A 4 W processor on a drone's flight board needs cooling in a closed, warm housing. Its top is 26 x 16 mm, long side along X, and is covered by a soft thermal pad 1 mm thick when fitted. From the processor's centre, two M2.5 screws come up through the board at Y ±12.5 and reach 7.4 mm above the pad. A 30 x 30 mm fan sits on top and blows down; its screw holes are on a 24 mm square, and its M2.5 screws reach 5 mm below it. An inertial unit 20 mm wide, centred on Y 0, has its near face at X -17 and rises to 10 mm above the pad. About 1,000 are needed a year.

The fan sets the plan size, 30 x 30 mm, and straight fins let the profile be extruded and simply sawn to length. 6063-T6 extrudes well and conducts heat well.

Four channels 3.5 mm wide run along X, between fins 1.4 mm thick, over a 3 mm base. Together they span 18 mm, so the processor's 16 mm width lies wholly under them. Air from the fan turns in the channels and leaves at both ends, freely at +X. At -X the inertial unit stands 2 mm off and faces the lower 7 mm of the channels' 9 mm depth, so less air gets out there.

The two sides stay solid, 5.9 mm wide, because all the screws land there. Two M2.5 threads take the board's screws and two more, at opposite corners, hold the fan. All go right through the 12 mm height, so one drilling serves screws from either end.

The channels give about 2,460 mm² of surface. At roughly 50 W/m²K under a fan, 4 W warms the sink some 33 K above the air, which is to be measured with the inertial unit in place.

The model, in CadQuery:

```python
"""Heat sink."""

import cadquery as cq

SINK = 30
SINK_H = 12
SINK_SCREW_Y = 12.5
FAN_PITCH = 24
SIDES = (1, -1)

FAN_SCREWS = [(side * FAN_PITCH / 2, side * FAN_PITCH / 2) for side in SIDES]

sink = (
    cq.Workplane("XY")
    .box(SINK, SINK, SINK_H, centered=(True, True, False))
    .edges("|X")
    .fillet(0.5)
)

gaps = (
    cq.Workplane("YZ", origin=(0, 0, SINK_H / 2 + 4))
    .rarray(4.9, 1, 4, 1)
    .rect(3.5, SINK_H + 2)
    .extrude(SINK / 2, both=True)
    .edges("|X")
    .fillet(1.2)
)

screw_holes = (
    cq.Workplane("XY")
    .pushPoints([*FAN_SCREWS, *[(0, side * SINK_SCREW_Y) for side in SIDES]])
    .circle(2.5 / 2)
    .extrude(SINK_H)
)

result = sink.cut(gaps).cut(screw_holes)
```
